The inner strut of a leg brace's shank changes length with the wearer, and this piece joins its upper tube to the adjustable rod below. Taking the tube's lower end as datum, the tube has a 9 mm bore and a cross hole for a 3 mm rivet 13 mm up; from below comes an M8 stud whose tip stands 11 mm under the datum at the shortest setting and 31 mm at the longest, with its shoulder 45 mm further down and a 4 mm locknut on it. The strut carries about 60 N either way, close to the other leg, and six pieces are made a year.

The stud moves 20 mm, so the thread must be long enough to hold it at both ends of the setting. A body 40 mm long keeps 29 mm of thread engaged at the shortest and 9 mm at the longest, still more than one diameter. The locknut tightens against its lower face, with 12 mm left to the stud's shoulder.

The M8 thread is 33 mm deep, 4 mm more than the stud ever needs. The drill's tip stops about 3 mm short of the shoulder, so the spigot stays solid.

The spigot is 8.9 mm thick and 20 mm long, for the tube's bore, with a 3.1 mm cross hole for the rivet. The body is 16 mm in diameter and knurled, with chamfered ends. All of this is round, so I turn it from 7075 bar and anodise it.

The part in CadQuery (millimetres):

```python
"""Knurled sleeve. Riveted into the upright by its spigot; the inner rod screws into it to the wearer's length.
z runs up from the knee's axis; the upright tube's lower end is at z = -275."""

import cadquery as cq

PITCH = {3: 0.5, 4: 0.7, 5: 0.8, 6: 1, 8: 1.25}
RIVET_PLAY = 0.1
INNER_D = 12
INNER_WALL = 1.5
KNURL_D, KNURL_Z, KNURL_SPIGOT, KNURL_RIVET, KNURL_THREAD = 16, (-315, -275), 20, -262, 33

(low, high), spigot, core = KNURL_Z, INNER_D - 2 * INNER_WALL - 0.1, 8 - PITCH[8]
thread, floor = low + KNURL_THREAD, low + KNURL_THREAD + 2

bore = (
    cq.Workplane("XZ")
    .polyline([(0, low), (4, low), (4, thread), (core / 2, thread), (core / 2, floor), (0, floor + 0.3 * core)])
    .close()
    .revolve(360, (0, 0), (0, 1))
)
rivet_hole = (
    cq.Workplane("YZ", origin=(0, 0, KNURL_RIVET))
    .circle((3 + RIVET_PLAY) / 2)
    .extrude(INNER_D / 2, both=True)
)

sleeve = (
    cq.Workplane("XY", origin=(0, 0, low))
    .circle(KNURL_D / 2)
    .extrude(high - low)
    .edges("%CIRCLE")
    .chamfer(0.8)
    .faces(">Z")
    .workplane(origin=(0, 0, high))
    .circle(spigot / 2)
    .extrude(KNURL_SPIGOT)
    .faces(">Z")
    .edges()
    .chamfer(0.6)
    .cut(bore)
    .cut(rivet_hole)
)

result = sleeve
```
